The head of a tilting machine table is held at its angle by one clamp on the side. Design the clamping screw.

Datum: outside of the fixed cheek, z outward. The cheek is 15 mm thick with a 9 mm wide arc slot; behind it the head has an M8 thread with 15.9 mm of full depth. An M8 washer, 1.6 mm thick and 16 mm across, lies on the cheek. A 7.5 mm bar, 39 mm long, slides through the screw's head as a lever, and an O-ring 7 x 1.5 mm should keep it where it is pushed. The bar must also turn fully round when central; the machine's table is 21.4 mm below the screw's axis.

By hand, 100 N at 29 mm gives 2.6 kN of clamping. Heavy rim loads need 4.5 kN, by spanner. Coolant and chips are usual. Annual quantity: 3,000.

The screw needs a head that works with both a bar and a spanner, so I turn it from 21 mm hexagon bar with a domed top. The steel is 42CrMo4, zinc plated, because a spanner can easily overload an M8 thread. At 4.5 kN its 36.6 mm² stress area carries 123 MPa, which leaves a good reserve.

The shank is 30 mm long. After washer and cheek, 13.4 mm enters the head's thread, 1.7 diameters, which suits a casting. The first 11 mm is plain, so most of what lies in the slot is smooth.

The head is 19 mm high. Its 7.6 mm cross hole, 8.5 mm up, runs from flat to flat and lets the bar slide. A groove inside it, 10 mm across and 2 mm wide, holds the O-ring. A round face 12 mm across and 0.5 mm high bears on the washer. It keeps the friction close to the axis, so more of the torque goes into clamping.

The model, in CadQuery:

```python
"""Tilt clamp. z = 0 is the face that bears on the washer, 1.6 mm outside the cheek."""

import math

import cadquery as cq

CHAMFER = 0.5
LEAD_IN = 1
CLAMP_AF = 21
CLAMP_HEAD = 19
DOME_H = 7
CLAMP_M = 8
CLAMP_L = 30
CLAMP_FACE_D = 12
CLAMP_FACE_H = 0.5
BAR_Z = 8.5
BAR_HOLE = 7.6
O_RING_D, O_RING_CORD, O_RING_GROOVE_W = 7, 1.5, 2  # its friction keeps the bar where it is pushed
O_RING_GROOVE_D = O_RING_D + 2 * O_RING_CORD
DOME_D = CLAMP_AF + 4
DOME_R = (DOME_D**2 / 4 + DOME_H**2) / (2 * DOME_H)
DOME_MID = (DOME_D / 4, CLAMP_HEAD - DOME_R + math.sqrt(DOME_R**2 - (DOME_D / 4) ** 2))
BAR_SEAT = cq.Workplane("XZ", origin=(0, 0, BAR_Z))


def land(d, z0, z1, c0=CHAMFER, c1=CHAMFER):
    """Corners of a diameter that runs from z0 up to z1, with a chamfer at each end (negative in a bore)."""
    return list(dict.fromkeys([(d / 2 - c0, z0), (d / 2, z0 + abs(c0)), (d / 2, z1 - abs(c1)), (d / 2 - c1, z1)]))


CLAMP_SIDE = [*land(CLAMP_M, -CLAMP_L, 0, LEAD_IN, 0), *land(CLAMP_FACE_D, 0, CLAMP_FACE_H, 0, 0),
              *land(DOME_D, CLAMP_FACE_H, CLAMP_HEAD - DOME_H, 2.2, 0)]

hexagon = (
    cq.Workplane("XY")
    .workplane(offset=-CLAMP_L)
    .polygon(6, CLAMP_AF / math.cos(math.pi / 6))
    .extrude(2 * CLAMP_L)
)
bar_hole = BAR_SEAT.workplane(offset=-CLAMP_AF).circle(BAR_HOLE / 2).extrude(2 * CLAMP_AF)
o_ring_groove = (
    BAR_SEAT.workplane(offset=-O_RING_GROOVE_W / 2).circle(O_RING_GROOVE_D / 2).extrude(O_RING_GROOVE_W)
)

clamp = (
    cq.Workplane("XZ")
    .polyline([(0, CLAMP_HEAD), (0, -CLAMP_L), *CLAMP_SIDE])
    .threePointArc(DOME_MID, (0, CLAMP_HEAD))
    .close()
    .revolve(360, (0, 0, 0), (0, 1, 0))
    .intersect(hexagon)
    .cut(bar_hole)
    .cut(o_ring_groove)
)

result = clamp
```
